Inside a three-way food valve, this part decides where the barrel leads. Datum: the middle of the ports, on the valve's axis.

It turns in a 44 mm PTFE bore, between end faces at -30 and +30. The bore has three 22 mm ports. Seen on the driven end: hopper up, barrel right, nozzle left. A bush of 20 mm bore supports the driven end from 30 to 51.5. A crank 12 thick, centred at 82, has a 16 mm bore and a keyway for a 5 x 5 x 10 key, and an M5 screw pinches it on the stem.

With the key 31 degrees above the barrel port, barrel and nozzle must be joined and the hopper shut. A quarter turn anticlockwise, barrel and hopper are joined and the nozzle shut. Product: up to 4.9 bar and 80 C. The crank's rod pushes sideways with 483 N at 97, 56.5 from the axis. 300 a year.

Barrel and nozzle lie opposite each other, and the hopper lies between. Only a T passage joins both pairs with a quarter turn, so three 22 mm holes meet in the middle, as wide as the ports. The keyseat is milled 31 degrees from the barrel leg, which times the valve without any setting.

It is turned from 304 in one piece with its stem. The body is 43.9 mm across, 0.1 under the bore, and 59.6 long, which leaves 0.2 at each end. A groove on either side of the ports, 39.4 at the root, takes an O-ring of 2.62 cord and squeezes it 12%.

The stem is 19.95 mm in the bush and steps down to 15.97 at 76, where the crank seats. Bending is worst in the middle of the bush: 483 N x 56 mm over 780 mm³ is 35 MPa, low for 304. The push also twists the stem, with 483 N x 56.5 mm = 27.3 N·m, and the keyed end feels that most: over the 720 mm³ that the keyseat leaves, it is 38 MPa of shear. With 30 MPa of bending there, the two come to 72 MPa, about a third of the 205 MPa at which 304 yields.

The key can't carry that torque alone. At 8 mm from the axis it is 3.4 kN, and on the seat's straight flank, 5 mm long and 2.6 deep, that makes 262 MPa. So the crank's pinch screw must be tight: with 4 kN in it and a friction of 0.15, the grip holds 0.15 x 4000 N x 16 mm = 9.6 N·m, and the flank is left with 170 MPa.

The part in OpenSCAD (millimetres):

```openscad
// Rotor of the near one of the filler's two valves (k = 0). With k = 1 it is the far valve's, with the key on the other side and a 15 mm end.

$fn = 96;

RISE = 60;
VALVE_X = 40;
PORT = 22;
ROTOR_D = 43.9;
ROTOR_L = 59.6;
ROTOR_ROOT = 39.4;
ROTOR_GROOVE = 3.6;
ROTOR_RINGS = [-20, 25];
STEM_D = 20;
STEM_ENDS = [16, 15];  // the near and the far rotor each fit only their own crank
CENTRE_HOLE = [4, 3];
KEY_W = 5;
KEY_L = 10;
SEAT_DEEP = 3;
CRANK_T = 12;
CRANK_Z = 82;
PIVOT_X = 330;
PIVOT_H = 29;
SWING = 45;
SWING_STROKE = 80;
REACH = norm([PIVOT_X - VALVE_X, RISE - PIVOT_H]);
LEAN = atan2(RISE - PIVOT_H, PIVOT_X - VALVE_X) + asin(SWING_STROKE / 2 / REACH);
KEY_ANGLES = [90 - SWING - LEAN, 90 + SWING + LEAN];  // of the near and the far rotor
eps = 0.01;

// A plain diameter with a chamfer at either end.
function land(d, z0, z1, low = 0, high = 0) = concat(
    low != 0 ? [[d - 2 * low, z0]] : [],
    [[d, z0 + abs(low)], [d, z1 - abs(high)]],
    high != 0 ? [[d - 2 * high, z1]] : []
);

STEM_TOP = CRANK_Z + CRANK_T / 2 + 1;
ROTORS = [for (end = STEM_ENDS) concat(
    land(ROTOR_D, -ROTOR_L / 2, ROTOR_L / 2, 1, 1),
    land(STEM_D - 0.05, ROTOR_L / 2, CRANK_Z - CRANK_T / 2),
    land(end - 0.03, CRANK_Z - CRANK_T / 2, STEM_TOP, 0, 0.5)
)];

k = 0;

module groove() {
    linear_extrude(ROTOR_GROOVE, center = true)
        difference() {
            circle(r = ROTOR_D);
            circle(d = ROTOR_ROOT);
        }
}

module keyseat() {
    rotate([0, 0, KEY_ANGLES[k]])
        translate([STEM_ENDS[k] / 2 - SEAT_DEEP, 0, CRANK_Z])
            hull()
                for (side = [-1, 1])
                    translate([0, 0, side * (KEY_L - KEY_W) / 2])
                        rotate([0, 90, 0])
                            cylinder(d = KEY_W, h = KEY_W);
}

module rotor() {
    difference() {
        rotate_extrude()
            polygon(concat(
                [[0, -ROTOR_L / 2]],
                [for (p = ROTORS[k]) [p[0] / 2, p[1]]],
                [[0, STEM_TOP]]
            ));

        for (z = ROTOR_RINGS)
            translate([0, 0, z])
                groove();

        // centre hole
        translate([0, 0, STEM_TOP - CENTRE_HOLE[1]])
            cylinder(d = CENTRE_HOLE[0], h = CENTRE_HOLE[1] + eps);

        // T passage
        rotate([0, 90, 0])
            cylinder(d = PORT, h = 2 * ROTOR_D, center = true);
        rotate([90, 0, 0])
            cylinder(d = PORT, h = ROTOR_D);

        keyseat();
    }
}

rotor();
```
